Fixed housing of a pin-tumbler door lock. Depths are from its front; heights are from the axis of its round head.

- Trim plate: the head sits in a recess of 34.9 mm, 3 mm deep. Everything behind it passes an opening of 30.4 mm with 9 mm notches at ±11 mm, height -6.
- Plug: 12.62 mm, axis at height -6, with a front collar of 14.5 x 1.5 mm. A cap behind it turns at depth 25.05.
- Five pin stacks, 2.94 mm thick, rise from the plug at depths of 6.3 to 21.5, every 3.8 mm. Their tops reach height 6.9 with a key in; springs above need 7 mm more.
- A thin sprung cover slides on from the rear and must hold the springs down.
- Two M5 screws enter from the rear at the notches' positions, 7.5 to 17.5 mm deep depending on the door.
- Outdoors, satin nickel front. 50,000 a year.

The outline is too irregular to turn, so the body is a zinc die casting, machined mainly where the pins need accuracy: the plug's bore is reamed to 12.7 mm and the five 3 mm chambers are drilled.

A 34.5 mm head covers the recess. Behind it a barrel surrounds the plug with over 2 mm of wall, and a rib carries the chambers up to height 14. That gives the springs 7.1 mm with a key in, and the rib still passes the opening.

The rib's sides lean in by 9°, from 7.6 mm wide near the top to 5.7 mm at the waist. The cover's jaws grip under this dovetail, so the springs cannot lift it. About 1.2 mm of wall remains beside the chambers at the thinnest place.

Two lugs fill the notches and stop the body from turning. Their M5 threads are 18.5 mm deep, 1 mm more than the deepest screw. The body ends at depth 25, just short of the cap.

CAD program (CadQuery, mm):

```python
"""Cylinder body. y runs to the rear, with the front of the head at y = -23.5; z is the height."""

from math import radians, tan
import cadquery as cq

COLLAR_Y = -23.5
PLUG_Z = -6
BOLT_SCREWS = [(11, PLUG_Z), (-11, PLUG_Z)]
FACE_D, FACE_T, PLUG_HEAD, PLUG_HEAD_T, PLUG_D = 34.5, 3, 14.5, 1.5, 12.7
BODY_END = 1.5
BIBLE_W = 7.6
BIBLE_Z = 14
BARREL_D = 17
LUG_D = 8
LUG_THREAD = 18.5
DOVETAIL = tan(radians(9))  # flanks of the chamber rib, which hold the spring cover down
CHAMBER_D = 3
CHAMBERS = [COLLAR_Y + 6.3 + 3.8 * i for i in range(5)]
CORE_DRILL = {3: 2.5, 4: 3.3, 5: 4.2}


def turned(*profile):
    """Round body about y from (radius, y) corners."""
    return cq.Workplane("XY").polyline(profile).close().revolve(360, (0, 0, 0), (0, 1, 0))


def cored(d, depth):
    """A cast hole from y = 0 toward the collar."""
    return turned((0, 0), (d / 2, 0), (d / 2 - depth * tan(radians(1)), -depth), (0, -depth))


def tapped(d, depth):
    """A blind metric thread from y = 0 toward the collar, drilled 1.6 pitches deeper."""
    core = CORE_DRILL[d] / 2
    drill_depth = depth + 1.6 * (d - CORE_DRILL[d])
    return turned(
        (0, 0),
        (d / 2, 0),
        (d / 2, -depth),
        (core, -depth),
        (core, -drill_depth),
        (0, -drill_depth - core * tan(radians(31))),
    )


def make_barrel(ledge):
    """Barrel, chamber rib and screw lugs, narrowing from the ledge to the end of the body."""
    w, waist = BIBLE_W / 2, BIBLE_W / 2 - 6 * DOVETAIL
    flank = [(waist, 0), (waist, BIBLE_Z - 6.6), (w, BIBLE_Z - 0.6), (w - 0.6, BIBLE_Z + 0.4)]
    rib = flank + [(-x, z) for x, z in flank[::-1]]
    outline = (
        cq.Sketch()
        .push([(0, PLUG_Z)])
        .circle((BARREL_D + 0.6) / 2)
        .rect(BOLT_SCREWS[0][0] - BOLT_SCREWS[1][0], 7)
        .reset()
        .polygon(rib + rib[:1])
        .push(BOLT_SCREWS)
        .circle((LUG_D + 0.6) / 2)
        .reset()
        .clean()
    )
    base = outline.wires().val()
    end = base.offset2D(-(BODY_END - ledge) * tan(radians(0.5)), "intersection")[0]
    barrel = cq.Solid.makeLoft(
        [base.moved(cq.Location((0, 0, -ledge))), end.moved(cq.Location((0, 0, -BODY_END)))]
    )
    return cq.Workplane(obj=barrel).rotate((0, 0, 0), (1, 0, 0), 90)


def make_cylinder_body():
    ledge = COLLAR_Y + FACE_T
    collar = (
        turned((0, ledge), (FACE_D / 2, ledge), (FACE_D / 2 - 0.05, COLLAR_Y), (0, COLLAR_Y))
        .faces("<Y")
        .edges()
        .fillet(0.5)
    )
    body = collar.union(make_barrel(ledge))

    # seat of the plug head
    head_r = (PLUG_HEAD + 0.3) / 2
    seat = turned(
        (0, COLLAR_Y + PLUG_HEAD_T),
        (head_r, COLLAR_Y + PLUG_HEAD_T),
        (head_r + PLUG_HEAD_T * tan(radians(1)), COLLAR_Y),
        (0, COLLAR_Y),
    )
    body = body.cut(seat.translate((0, 0, PLUG_Z)))

    # screw holes
    for x, z in BOLT_SCREWS:
        body = body.cut(tapped(5, LUG_THREAD).translate((x, BODY_END, z)))
        body = body.cut(cored(3, BODY_END - ledge).translate((x, BODY_END, z)))

    # plug bore
    bore = (
        cq.Workplane("XZ", origin=(0, BODY_END, PLUG_Z))
        .circle(PLUG_D / 2)
        .extrude(BODY_END - COLLAR_Y)
    )
    body = body.cut(bore)

    # top of the rib, milled flat
    top = cq.Workplane("XY").box(2 * BIBLE_W, BODY_END - ledge, 1, centered=(True, False, False))
    body = body.cut(top.translate((0, ledge, BIBLE_Z)))

    # pin chambers
    chambers = (
        cq.Workplane("XY", origin=(0, 0, BIBLE_Z))
        .pushPoints([(0, y) for y in CHAMBERS])
        .circle(CHAMBER_D / 2)
        .extrude(PLUG_Z - BIBLE_Z)
    )
    return body.cut(chambers)


result = make_cylinder_body()
```
